- Turns a row of 5 mm balls from a loaded track into a return bore at the end of a linear slider, and back.
- Datum: the slider's end face, midway between the two ball lines. The track's balls run 6 mm outward, the 5.6 mm return bore 6 mm inward.
- The fixed rail's face is 6.5 mm outward. Its track is an arch of 2.6 mm radius with a root slot 2 wide and 3.5 deep.
- The inner wall of the turn is a separate half spool, 3.2 in radius at its waist, on 4 mm pins that end 4.1 either side of centre.
- Two M3 screws, 8.5 inward and 8 up and down, run in steel collars 5 across. The collars end 16 mm from the slider, and a 4 mm wiper case shares them.
- Free room: 14.5 inward, 13 below, 14 above.
- Balls pass at 250 mm/s, greased, in either direction.
- 12,000 a year; one shape for all four corners.

Acetal slides well against steel balls, and at 12,000 a year it is injection-moulded. The piece is symmetric top to bottom, so one mould serves every corner.

A 5.6 mm channel turns the balls on a 6 mm radius, with pockets for the spool's pins. The balls must be lifted out of the fixed track without a step. A finger 1.6 wide therefore runs in the root slot, 0.2 mm clear on each side and at its tip, and reaches under them. A broader tongue fills the arch behind it, and starts 5.5 mm out, where it is thick enough to mould.

The body is 12 mm deep, which leaves 4 mm of collar for the wiper case. The collars carry the screws' clamping force, so the plastic isn't crushed. Pockets from both faces bring most walls to between 1.2 and 2 mm, but lumps up to 5 mm thick remain beside the channel, under the outer face, and one of 4.5 mm inward of the return bore, against the slider. Acetal sinks or forms voids there, so the mould's gate must feed these lumps, and the pressure must hold until the gate freezes. Draft of 0.6 to 3° lets the piece leave the mould.

The model, in CadQuery:

```python
"""Turnaround. Leads the balls from the track to the return bore. One piece fits all four corners.

Z = 0 is the slider's end face. X points outward, Y up and Z away from the slider.
"""

import cadquery as cq

BALL_D = 5
RAIL_GAP = 0.5  # from a ball's centre to either rail's face
ROOT_D, ROOT_DEPTH = 2, 3.5  # grease channel at the track's root; the turnarounds' scoops run in it
SCOOP_GAP, TONGUE_FROM = 0.2, 5.5
TURN_R, CHANNEL_D = 6, 5.6
TURN_IN, TURN_OUT, TURN_HALF, TURN_L = -13, 5.5, 12, 12  # turnaround, from the middle of its circuit
TURN_CORNER, TURN_SCREW_X, TURN_HOLLOW = 2.5, -8.5, (5.6, 8, 7.5)
TURN_SCREWS = [(TURN_SCREW_X, s * 8) for s in (-1, 1)]
PIVOT_R, PIVOT_HALF = 2, 4.5
COLLAR_D = 5


def rounded_rect(width, height, radius, *centres):
    """Rectangles with rounded corners, one about each centre."""
    return cq.Sketch().push(list(centres)).rect(width, height).reset().vertices().fillet(radius).reset()


def round_nosed(r, start, middle):
    """An outline that points along X, from start to a round nose about (middle, 0)."""
    return (
        cq.Workplane("XY")
        .moveTo(start, -r)
        .lineTo(middle, -r)
        .threePointArc((middle + r, 0), (middle, r))
        .lineTo(start, r)
        .close()
    )


def guide_end_outline():
    """The turnaround's outline, about the middle of the ball circuit."""
    return rounded_rect(TURN_OUT - TURN_IN, 2 * TURN_HALF, TURN_CORNER, ((TURN_IN + TURN_OUT) / 2, 0))


def spool(*corners, rim):
    """A solid of revolution about Y from corners (radius, y) on one side, closed by an arc through (rim, 0)."""
    other = [(r, -y) for r, y in reversed(corners)]
    return (
        cq.Workplane("XY")
        .polyline([*other, *corners])
        .threePointArc((rim, 0), other[0])
        .close()
        .revolve(360, (0, 0, 0), (0, 1, 0))
    )


def turnaround_body():
    """The turnaround before it is hollowed, with the tongue that reaches into the base rail's track."""
    r = BALL_D / 2 - SCOOP_GAP / 2
    body = cq.Workplane("XY").placeSketch(guide_end_outline()).extrude(TURN_L, taper=1)
    return body.union(round_nosed(r, TURN_OUT - 1, TURN_R).extrude(TURN_L, taper=3))


def scoop():
    """The finger that runs in the track's root. It reaches under the balls, and carries the channel's outer wall on to its tangent."""
    r, middle = ROOT_D / 2 - SCOOP_GAP, TURN_R + RAIL_GAP + ROOT_DEPTH - ROOT_D / 2
    return round_nosed(r, TURN_R, middle).extrude(TURN_L, taper=0.6)


def turnaround_hollow():
    """Cores the outer face out, down to a wall over the ball channel."""
    wide, high, deep = TURN_HOLLOW
    outer_face = cq.Plane(origin=(0, 0, TURN_L), xDir=(1, 0, 0), normal=(0, 0, -1))
    wall = cq.Workplane("XZ").circle(TURN_R + CHANNEL_D / 2 + 1.4).extrude(TURN_HALF, both=True)
    return (
        cq.Workplane(outer_face)
        .placeSketch(rounded_rect(wide, high, 1, (TURN_SCREW_X, 0)))
        .extrude(deep, taper=1.5)
        .cut(wall)
    )


r = CHANNEL_D / 2
# beside the scoop, the tongue starts where it is thick enough
tongue_gap = cq.Workplane("XY", origin=(TURN_OUT, 0, 0)).box(6, 10, TONGUE_FROM, centered=(False, True, False))
channel = spool(
    (0, PIVOT_HALF + 0.15),
    (PIVOT_R + 0.1, PIVOT_HALF + 0.05),
    (PIVOT_R + 0.1, r + 0.2),
    (TURN_R, r),
    rim=TURN_R + r,
)
pockets = (
    cq.Workplane("XY")
    .placeSketch(rounded_rect(8, 4.2, 1, (-0.3, 8.2), (-0.3, -8.2)))
    .extrude(TURN_L - 2, taper=1)
    .faces(">Z")
    .edges()
    .fillet(0.5)
)
collars = cq.Workplane("XY").pushPoints(TURN_SCREWS).circle(COLLAR_D / 2 + 0.23).extrude(TURN_L, taper=0.6)

result = (
    turnaround_body()
    .cut(turnaround_hollow())
    .cut(tongue_gap)
    .union(scoop())
    .cut(channel)
    .cut(pockets)
    .cut(collars)
)
```
